- Closes the top of a lifter's mast, and carries the upper chain wheel and a fall-arrest belt retractor.
- Datum: middle of the mast's back, at its top end.
- Mast: 160 mm wide, 80 mm forward, open over the middle 80 mm; a 60 mm wide spine reaches 36 mm back.
- Side brackets under the plate: M8 bolts 98 mm each side, 25 mm forward; the brackets reach 110 mm out.
- The wheel hangs between two 8 mm steel plates, 25 mm apart, from 31 mm forward to 9 mm back. It pulls down with 5.6 kN.
- Retractor foot: 60 mm wide, from 17 to 87 mm forward, one M10 bolt 28 mm forward.
- Its belt hangs 96 mm forward and may pull 5.3 kN in a catch.
- Retractor cover: two M6 screws, 33 mm each side, 7 mm back.
- 600 a year.

The wheel hangs over the mast's open middle, so the plate works as a short bridge. Each wheel support brings 2.8 kN about 23.5 mm inside the mast's wall, or 66 Nm. Counting only 50 mm of the plate's width, 10 mm of S235 sees 79 MPa. The same thickness gives the M10 bolt a thread one diameter long.

The outline follows what lies below and above. It is 226 mm wide to cover the side brackets. In front it ends 88 mm forward, under the retractor's whole foot but 8 mm short of the belt. At the back it tapers to 80 mm and covers the spine. Corners are rounded by 10 and 30 mm, since they stand out from the mast.

It is laser cut, drilled 9 mm for the bracket bolts, tapped M10 and M6, and tumbled. The wheel's supports are welded on before powder coating, with the threads masked.

The part in FreeCAD (millimetres):

```python
"""Head plate."""

import FreeCAD as App
import Part
from FreeCAD import Vector

MAST_W = 160
SCREW_Y = -25
HEAD_BOLT_X = MAST_W / 2 + 18
HEAD_T = 10
CAP_SCREWS, RETRACTOR_BOLT_Y = [(-33, 7), (33, 7)], -28
SIDES = (-1, 1)


def mirrored(points):
    """The right half of an outline, from the bottom up, with its left half."""
    return [*points, *[(-x, y) for x, y in reversed(points)]]


def corner_edges(shape, corners):
    """The upright edges of the plate at the given outline corners."""
    middles = [Vector(x, y, HEAD_T / 2) for x, y in corners]
    return [
        e for e in shape.Edges
        if any(e.CenterOfMass.distanceToPoint(m) < 0.01 for m in middles)
    ]


outline = mirrored([(MAST_W / 2 + 2, -88), (HEAD_BOLT_X + 15, -58), (HEAD_BOLT_X + 15, 8), (40, 46)])
wire = Part.makePolygon([Vector(x, y, 0) for x, y in [*outline, outline[0]]])
plate = Part.Face(wire).extrude(Vector(0, 0, HEAD_T))

# Side corners, then front and back corners
plate = plate.makeFillet(30, corner_edges(plate, outline[1:3] + outline[5:7]))
plate = plate.makeFillet(10, corner_edges(plate, [outline[0], outline[3], outline[4], outline[7]]))

holes = [(s * HEAD_BOLT_X, SCREW_Y, 9) for s in SIDES]
holes += [(0, RETRACTOR_BOLT_Y, 10)]
holes += [(x, y, 6) for x, y in CAP_SCREWS]
for x, y, d in holes:
    plate = plate.cut(Part.makeCylinder(d / 2, HEAD_T + 2, Vector(x, y, -1)))

result = plate
Part.show(result)
```
